When a circuit breaker closes, a spring releases 21 J within 80 ms, and whatever the contacts don't use ends as a blow on this crosswise stop between the mechanism's two frame plates. Hardened steel edges land 6 mm from its axis: toggle links at 2.6 to 7.4 mm on each side of the middle, and spring levers at 20.5 to 25.3 mm; two latches rest on it too, one in the middle and one at 32.9 to 37.7 mm to the right. Each plate holds a hardened bush of 10 mm bore, with inner faces 84 mm apart and outer faces 98.1 mm apart, and the stop must also tie the plates together at that distance; 2000 are made a year.

Repeated blows from hardened edges would dent a soft bar, and a dent would shift the point where the toggle comes to rest. The stop is turned from 42CrMo4, then hardened and tempered to 48 HRC, which resists dents but keeps the steel tough.

The bar is 12 mm across, so its surface lies where the links and levers land. It runs plain over the full 84 mm, and all of them meet the same cylinder.

At each end it steps down to a 9.95 mm tenon, ground after hardening to fit the bush closely. The shoulders set the distance between the plates. The bush clears the tenons by only 0.025 mm all round, so the fillet that a grinding wheel leaves in a plain corner would hold it off its seat. A round groove of 0.5 mm radius at the foot of each tenon, against the shoulder, therefore lets the wheel run out; it is turned before hardening, and leaves 1.5 mm of steel round the M6 thread. Each tenon ends 0.2 mm short of its bush's outer face, so a bolt in the M6 thread clamps the bush against the shoulder instead of tightening on the tenon.

CAD program (OpenSCAD, mm):

```openscad
// Knee stop.

$fn = 96;

T3 = 3.04;
SIDES = [-1, 1];
FRAME_IN = 42;
FRAME_OUT = FRAME_IN + T3;
KNEE_TENON = 9.95;
STOP_OUT = FRAME_OUT + 4;
COARSE = 1;  // pitch of M6
RELIEF_R = 0.5;  // round groove where a ground tenon meets its shoulder

// A tapped hole down from z = start, drilled two pitches deeper at the core size.
module blind_thread(start, end, size) {
    translate([0, 0, end - 2 * COARSE])
        cylinder(d = size - COARSE, h = start - end + 2 * COARSE);
    translate([0, 0, end])
        cylinder(d = size, h = start - end);
}

// A shaft along Z with a tenon at each end, with chamfered ends.
module turned(across, tenon, shoulder, end, lead = 0.4) {
    rotate_extrude()
        polygon([
            [0, -end],
            [tenon / 2 - lead, -end],
            [tenon / 2, -end + lead],
            [tenon / 2, -shoulder],
            [across / 2, -shoulder],
            [across / 2, shoulder],
            [tenon / 2, shoulder],
            [tenon / 2, end - lead],
            [tenon / 2 - lead, end],
            [0, end]
        ]);
}

// A round groove at the foot of a tenon, against the shoulder at that z.
module relief_groove(tenon, shoulder) {
    rotate_extrude()
        translate([tenon / 2, shoulder + RELIEF_R])
            circle(r = RELIEF_R);
}

module pillar(across, tenon = 7.95, screw = 6, out = FRAME_OUT) {
    difference() {
        turned(across, tenon, FRAME_IN, out - 0.2, lead = 0.2);
        for (s = SIDES)
            rotate([s > 0 ? 0 : 180, 0, 0]) {
                blind_thread(out, out + 2 - 3 * screw, screw);
                relief_groove(tenon, FRAME_IN);
            }
    }
}

pillar(12, tenon = KNEE_TENON, screw = 6, out = STOP_OUT);
```
